Rear cover of a 70 mm robot joint, 1,500 a year. It protects a drive board, cools it and supports a slowly turning cable tube. Distances run rearward from the front seam.

- Seat at 1.5 mm on the housing, round a 67.95 mm spigot; M2 threads on a 62 mm circle at 55°, 145°, 235°, 325°. On the same circle, at 135°, a 2 mm dowel stands 3 mm out of the seat.
- Board: rear face at 6.6 mm. It is 54.5 mm round, with four lobes that reach 31.75 mm from the axis; the centres of their round ends lie 29 mm out, 22.5° before and 35° past 0°, 90°, 180° and 270°. Six MOSFETs in a row, 21.5 mm from the axis at 180°, tops at 7.7 mm, give their heat to the cover through a soft pad. Other parts reach 8.6 mm, two lying sockets near 270° reach 9.8 mm.
- Upright sockets stand about 23 mm out at 0° and 90°. The power sockets reach 18.5 mm, the others 10.8 mm. All are plugged in by hand from behind.
- Tube: 15 mm, ends at 16.5 mm, in a 23 × 4 mm bearing that starts at 12.8 mm. Ahead of it turns a 30.5 mm disc.
- A cable bracket needs four M2 threads on a 27.5 mm circle.

Heat decides the material and the inside. In 6061-T6 the floor lies at 9.2 mm, 1.5 mm behind the MOSFETs, so a 2 mm pad is squeezed by 0.5 mm and takes up the stack's tolerances. The floor is 4.8 mm thick and spreads the heat to the rim. Over the two lying sockets it is cut back to 10.7 mm.

The register and the 23.02 mm bearing seat are turned in one chucking, so the tube runs true to the body. A 31.5 mm recess clears the turning disc by 0.5 mm all round. The bearing needs more depth than the floor has, so a 32 mm boss rises 3.5 mm. It ends 1 mm beyond the tube, which keeps the bracket off the turning end, and gives the bracket's M2 threads 4.7 mm of metal.

The low sockets would sit deep in their windows, so the face round them is sunk 2.5 mm for a finger. Four M2 heads are sunk too.

CAD program (build123d, mm):

```python
"""Rear cover."""

import math
from build123d import *

BODY_D = 70
RING_Z = 13
RING_W = 13
FLEX_T = 3.5
HOUSING_L = 23
SHIELD_L = 10.5  # the bearing plate
CASE_L = 11.5  # the brake housing
COVER_L = 14
FLEX_Z = RING_Z + RING_W
HOUSING_Z = FLEX_Z + FLEX_T
SHIELD_Z = HOUSING_Z + HOUSING_L
CASE_Z = SHIELD_Z + SHIELD_L
COVER_Z = CASE_Z + CASE_L
EDGE = 0.3
BREAK = 0.2
PILOT_FIT = 0.02  # at the bearing seat
SEAM = 0.1  # a rim stays this far off, so that the screwed faces seat
M2_CLEAR = 2.2
M2_CBORE = 4.3
DOWEL_D, DOWEL_L = 2, 6  # ISO 2338
DOWEL_HOLE = DOWEL_D + 0.03  # bonded on one side: a press fit would burst the thin aluminium wall
DOWEL_DEPTH = DOWEL_L / 2 + 0.3
DOWEL_DRILL_DEPTH = DOWEL_DEPTH + 0.6


def around(count, start=0):
    return [start + k * 360 / count for k in range(count)]


def polar(radius, angle):
    return radius * math.cos(math.radians(angle)), radius * math.sin(math.radians(angle))


TUBE_BEARING = (17, 23, 4)  # 6703-2RS
ROOM_D, BAY_R, BAY_W, BAY_SPAN = 56, 29, 7, (-22.5, 22.5)
BAY_ANGLES = around(4)
STEP_L, BOSS_PCD = 1.5, 62
PIN_ANGLE = 45
COVER_SCREW_ANGLES = around(4, 55)
COVER_PIN_ANGLE = PIN_ANGLE + 90
THIN_LEAD_ANGLE = 270
CASE_STEP_D = 68
POST_L = 5
BOARD_Z = COVER_Z + POST_L
BOARD_T = 1.6
BOARD_TOP = BOARD_Z + BOARD_T
COVER_BAY_SPAN = (BAY_SPAN[0], 35)
DEBUG_PLACE = (-8, 23.5)
FET_H = 1.1
PAD_GAP = 1.5
MAGNET_RING_T = 1
CHIP_H = 0.9
READ_GAP = 0.4
SETTING = 0.5
OUTPUT_RING_Z = BOARD_TOP + CHIP_H + READ_GAP
DISH_D = 30.5
DISH_T = 3.4
SLEEVE_Z = OUTPUT_RING_Z + MAGNET_RING_T  # where the magnet ring seats in the turning disc
TUBE_BEARING_Z = SLEEVE_Z + DISH_T + SETTING
BOSS_D, BOSS_H, BOSS_BORE, COVER_CBORE_DEPTH = 32, 3.5, 21, 2.2  # the boss stands 1 proud of the turning tube
COVER_FLOOR = BOARD_TOP + FET_H + PAD_GAP - COVER_Z  # the MOSFETs' pad bears here; the board's low parts, up to 2 high, stay 0.6 off
COVER_SEAT_D, COVER_SEAT = TUBE_BEARING[1] + PILOT_FIT, TUBE_BEARING_Z + TUBE_BEARING[2] - COVER_Z
RECESS_D, RECESS_FLOOR = DISH_D + 1, TUBE_BEARING_Z - COVER_Z  # for the turning disc
SIDE_FLOOR = COVER_FLOOR + 1.5  # over the two lying sockets
BRACKET_PCD, BRACKET_ANGLES = 27.5, around(4, 45)  # M2, for a cable bracket; its screws go 4 in
WELL_R, WELL_W, WELL_DEPTH, WELL_SPAN, WELL_ANGLES = 23.5, 13, 2.5, (-20, 20), (0, 90)  # the face is sunk round the sockets, for a finger
WINDOW_R = 2
WINDOWS = [[(22.8, -5.35, 12, 13.3), (23, 4.5, 8.5, 15)], [(5.75, 23.5, 11, 8.5)], [(*DEBUG_PLACE, 6, 8)]]  # each of rectangles (x, y, long, wide)
COVER_OUT = [(BODY_D, SEAM, EDGE), (BODY_D, COVER_L, 0.5), (BOSS_D, COVER_L), (BOSS_D, COVER_L + BOSS_H, EDGE)]
COVER_IN = [(CASE_STEP_D, SEAM, EDGE), (CASE_STEP_D, STEP_L), (ROOM_D, STEP_L), (ROOM_D, COVER_FLOOR), (RECESS_D, COVER_FLOOR, EDGE), (RECESS_D, RECESS_FLOOR),
            (COVER_SEAT_D, RECESS_FLOOR, EDGE), (COVER_SEAT_D, COVER_SEAT), (BOSS_BORE, COVER_SEAT), (BOSS_BORE, COVER_L + BOSS_H, EDGE)]
DOWN = (Align.CENTER, Align.CENTER, Align.MAX)
FLIP = Rot(180, 0, 0)


def corners(outside, inside):
    """The closed outline as (radius, z), with its chamfers."""
    loop, points = outside + inside[::-1], []
    for k, (d, z, *cut) in enumerate(loop):
        for near in (loop[k - 1], loop[(k + 1) % len(loop)]) if cut else ():
            run = math.hypot((near[0] - d) / 2, near[1] - z)
            points.append((d / 2 + (near[0] - d) / 2 * cut[0] / run, z + (near[1] - z) * cut[0] / run))
        if not cut:
            points.append((d / 2, z))
    return points


def section(outside, inside):
    """Half the section of a turned piece."""
    with BuildSketch(Plane.XZ) as sketch:
        with BuildLine():
            Polyline(*corners(outside, inside), close=True)
        make_face()
    return sketch.sketch


def arc_slots(radius, width, span, angles, z=0):
    with BuildSketch(Plane.XY.offset(z)) as sketch:
        for angle in angles:
            SlotArc(Edge.make_circle(radius, start_angle=span[0], end_angle=span[1]), width, rotation=angle)
    return sketch.sketch


def rear(pcd, angles, z):
    """Places on a face that looks to the rear."""
    return [Location((*polar(pcd / 2, a), z)) for a in angles]


def front(pcd, angles, z):
    """Places on a face that looks to the front."""
    return [place * FLIP for place in rear(pcd, angles, z)]


def windows(rectangles):
    with BuildSketch() as sketch:
        for x, y, long, wide in rectangles:
            with Locations((x, y)):
                RectangleRounded(long, wide, WINDOW_R)
    return sketch.sketch


def dowel_hole():
    """Reamed, with room for chips under it; it points to -z."""
    with BuildPart() as hole:
        Cone(DOWEL_HOLE / 2, DOWEL_HOLE / 2 + BREAK, BREAK, align=DOWN)
        Cylinder(DOWEL_HOLE / 2, DOWEL_DEPTH, align=DOWN)
        Cylinder(DOWEL_D / 2 - SEAM, DOWEL_DRILL_DEPTH, align=DOWN)
    return hole.part


with BuildPart() as cover:
    revolve(section(COVER_OUT, COVER_IN), Axis.Z)
    extrude(arc_slots(BAY_R, BAY_W, COVER_BAY_SPAN, BAY_ANGLES), amount=COVER_FLOOR, mode=Mode.SUBTRACT)
    extrude(arc_slots(BAY_R, BAY_W, COVER_BAY_SPAN, [THIN_LEAD_ANGLE]), amount=SIDE_FLOOR, mode=Mode.SUBTRACT)
    extrude(arc_slots(WELL_R, WELL_W, WELL_SPAN, WELL_ANGLES, COVER_L), amount=-WELL_DEPTH, mode=Mode.SUBTRACT)
    extrude(windows(sum(WINDOWS, [])), amount=COVER_L, mode=Mode.SUBTRACT)
    with Locations(rear(BOSS_PCD, COVER_SCREW_ANGLES, COVER_L)):
        CounterBoreHole(M2_CLEAR / 2, M2_CBORE / 2, COVER_CBORE_DEPTH, COVER_L)
    with Locations(rear(BRACKET_PCD, BRACKET_ANGLES, COVER_L + BOSS_H)):
        CounterSinkHole(1, 1 + SEAM, COVER_L, 90)
    with Locations(front(BOSS_PCD, [COVER_PIN_ANGLE], STEP_L)):
        add(dowel_hole(), mode=Mode.SUBTRACT)

result = cover.part
```
